The worktop of a drawer cabinet that carries a robot arm. 200 a year.

Datum: the cabinet's middle, seen from above; X across, Y toward the rear.
- The cabinet below is 660 x 755 mm. The worktop should cover its edges.
- It lies on steel pads. Those in the corners have M8 threads at X = ±252 and ±294, Y = ±299.5 and ±341.5 mm, 12 mm deep. Nothing may stand up there.
- The arm's bracket, with a 240 mm square foot, stands on it. Its four M10 screws go down into steel pads at X = ±95, Y = -342.5 and -152.5 mm. They pull with up to 0.8 kN each when the arm brakes.
- A small nest for one blank is held by two M5 screws at X = -267, Y = -1.5 and 28.5 mm.
- An operator leans on it with 1 kN.
- It should be light enough for two people to lift.

The bracket's screws reach the steel below, so the plate is only squeezed between foot and pads. That allows aluminium: at 670 x 765 x 15 mm it weighs 21 kg, where steel would weigh 60 kg and be hard for two people to place. It stands 5 mm over the cabinet on every side.

With 1 kN in the middle between the corner pads, it bends about 0.4 mm, counted as a beam of full width. At the middle of a side edge, where an operator can lean, only a strip carries the load: counted as 300 mm wide, it bends about 0.9 mm, which still does for a worktop.

The thickness also hides the fasteners. Sixteen M8 holes are countersunk, so the heads lie flush. The nest's two M5 threads are cut in the plate itself, through its full 15 mm. The bracket's holes are 14 mm, which lets its M10 screws find threads on a welded frame.

The corner pads are welded to that frame too, and a countersunk head leaves its screw no play: if the pads were tapped before welding, one that lies 1 mm out against the others would jam the screws in their 9 mm holes or leave their heads standing up. So the pads' designer is asked to have them welded on blank, and only then drilled 6.8 mm and tapped M8, through the jig that drills the plate, with bushes to suit. The drill goes 17 mm deep, into the frame's tubes where they lie beneath, so that the thread is whole over the pad's 12 mm. A pad that lies 1 mm out then has its threads 1 mm off its own middle, but still in line with the plate's holes.

The outline and the bracket's holes are laser cut. The countersunk and threaded holes are drilled in a jig, the edges are broken, and the plate is powder coated.

The part in OpenSCAD (millimetres):

```openscad
// Top plate.

$fn = 96;
eps = 0.01;

BASE_Y = 130;
CLEAR = 9;  // M8, ISO 273, medium
SINK = 2.24 * 8;  // diameter of a countersink

function grid_of(xs, ys) = [for (y = ys, x = xs) [x, y]];

WIDTH = 660;
DEPTH = 755;
TOP_T = 15;
OVERHANG = 5;
CORNER_IN = 57;
CORNER_SCREWS = grid_of([-21, 21], [-21, 21]);
CORNERS = grid_of([CORNER_IN - WIDTH / 2, WIDTH / 2 - CORNER_IN], [CORNER_IN - DEPTH / 2, DEPTH / 2 - CORNER_IN]);
NEST_AT = [-267, 391];
BRACKET_SCREWS = grid_of([-95, 95], [-95, 95]);
NEST_SCREWS = [[0, -15], [0, 15]];  // in its floor
NEST_THREAD = 5;  // size of the tap

// A rectangular plate that lies on z = 0.
module plate(length, width, thickness, corner) {
    linear_extrude(thickness)
        offset(r = corner)
            square([length - 2 * corner, width - 2 * corner], center = true);
}

module through(thickness, d) {
    translate([0, 0, -eps])
        cylinder(d = d, h = thickness + 2 * eps);
}

// Clearance hole for an ISO 10642 head.
module sunk(thickness, d, sink) {
    depth = (sink - d) / 2;
    through(thickness, d);
    translate([0, 0, thickness - depth])
        cylinder(r1 = d / 2, r2 = sink / 2 + eps, h = depth + eps);
}

difference() {
    plate(WIDTH + 2 * OVERHANG, DEPTH + 2 * OVERHANG, TOP_T, 3);

    // the welded pads are drilled through the same jig
    for (c = CORNERS, s = CORNER_SCREWS)
        translate(c + s)
            sunk(TOP_T, CLEAR, SINK);

    for (s = NEST_SCREWS)
        translate(NEST_AT + s - [0, DEPTH / 2])
            through(TOP_T, NEST_THREAD);

    // bracket
    for (s = BRACKET_SCREWS)
        translate(s + [0, BASE_Y - DEPTH / 2])
            through(TOP_T, 14);
}
```
